On a submarine's bow, a removable latch bar locks the manipulator arm in its socket. A cross pin behind a fixed strap stops the bar from coming out. Two cheeks on the bar, one on each side of the strap, hold that pin.

Measured from the pin's axis and the latch's centreline:
- pin: 8 mm, pushed in and out by hand with cold fingers;
- back face of the latch bar: 12.2 mm in front of the pin's axis, with a land 20 mm high for the cheek;
- side of the strap: 20 mm from the centreline;
- strap: 8 mm thick, with its front face against the back of the latch bar;
- wire bail on the pin: its leg begins 26.4 mm from the centreline;
- underside of the beam: 11 mm above the pin's axis.

The hardest load is a 300 N tug on the bar's lanyard with the pin still in. The latch lives in salt water. Two are needed each year.

Between strap and bail there are 6.4 mm, so the cheek is 4 mm plate with 1.2 mm free on each side. It is laser-cut from S355, welded by its square end to the latch bar, and painted.

With 6 mm plate, only 0.2 mm would be free on each side. Marine paint is some 0.2 mm thick, so the coats on cheek and strap need 0.4 mm, and welding shifts the cheek further: the latch would bind on the strap. With 1.2 mm, 0.8 mm is left for that shift. The cheek is welded on its outer side only, since a bead on the inner side would foul the strap.

The hole is 10 mm, two millimetres over the pin. It lies 13 mm from the welded end, so that the pin has 2 mm to give between the strap and the back of the hole. The coats on the bar's back and on both faces of the strap take 0.6 mm of that, and the coat in the hole 0.2 mm, which leaves 1.2 mm. In an 8.5 mm hole, 12.2 mm from the welded end, the pin would have only 0.45 mm to give, and paint would jam it.

The cheek is 20 mm wide, like its land on the bar, and stays 1 mm below the beam. It is 24 mm long, and its free corners are rounded to 8 mm, so that they don't catch hands or rope.

Strength doesn't decide anything here. A tug puts 150 N on each cheek, and the two strips beside the hole, 5 × 4 mm each, carry it at about 4 MPa.

The model, in FreeCAD:

```python
"""Latch cheek. x runs back from the welded end, and z outward from the face beside the strap; the hole's axis is at x = 13, y = 0."""

import FreeCAD as App
import Part
from FreeCAD import Vector

ARM_BEAM_H = 40
ARM_BEAM_TOP = 198
ARM_BEAM_FRONT = -975


def bar(w, t, length, holes=(), r=0):
    """Flat stock from the origin along +x, t thick from z = 0; holes are (x, y, d)."""
    p = Part.makeBox(length, w, t, Vector(0, -w / 2, 0))
    if r:
        corners = [e for e in p.Edges
                   if abs(e.CenterOfMass.x - length) < 1e-3 and abs(e.CenterOfMass.z - t / 2) < 1e-3]
        p = p.makeFillet(r, corners)
    for x, y, d in holes:
        p = p.cut(Part.makeCylinder(d / 2, t, Vector(x, y, 0)))
    return p


ARM_BEAM_LOW = ARM_BEAM_TOP - ARM_BEAM_H
SOCKET_T, SOCKET_FRONT = 8, ARM_BEAM_FRONT + 4
LATCH_PLAY = 0.2
LATCH_PIN_D = 8
LATCH_CHEEK = (20, 4, 24)  # set 1.2 clear of the strap, and welded on its outer side only
LATCH_HOLE_PLAY, LATCH_HOLE_SHIFT = 2, 0.8  # over the pin, and back from its axis: room for paint
LATCH_PIN = Vector(0, SOCKET_FRONT + (SOCKET_T + LATCH_PIN_D) / 2 + LATCH_PLAY, ARM_BEAM_LOW - 11)


def make_latch_cheek():
    return bar(*LATCH_CHEEK, [(LATCH_PIN.y - ARM_BEAM_FRONT + LATCH_HOLE_SHIFT, 0, LATCH_PIN_D + LATCH_HOLE_PLAY)], r=8)


result = make_latch_cheek()
Part.show(result)
```
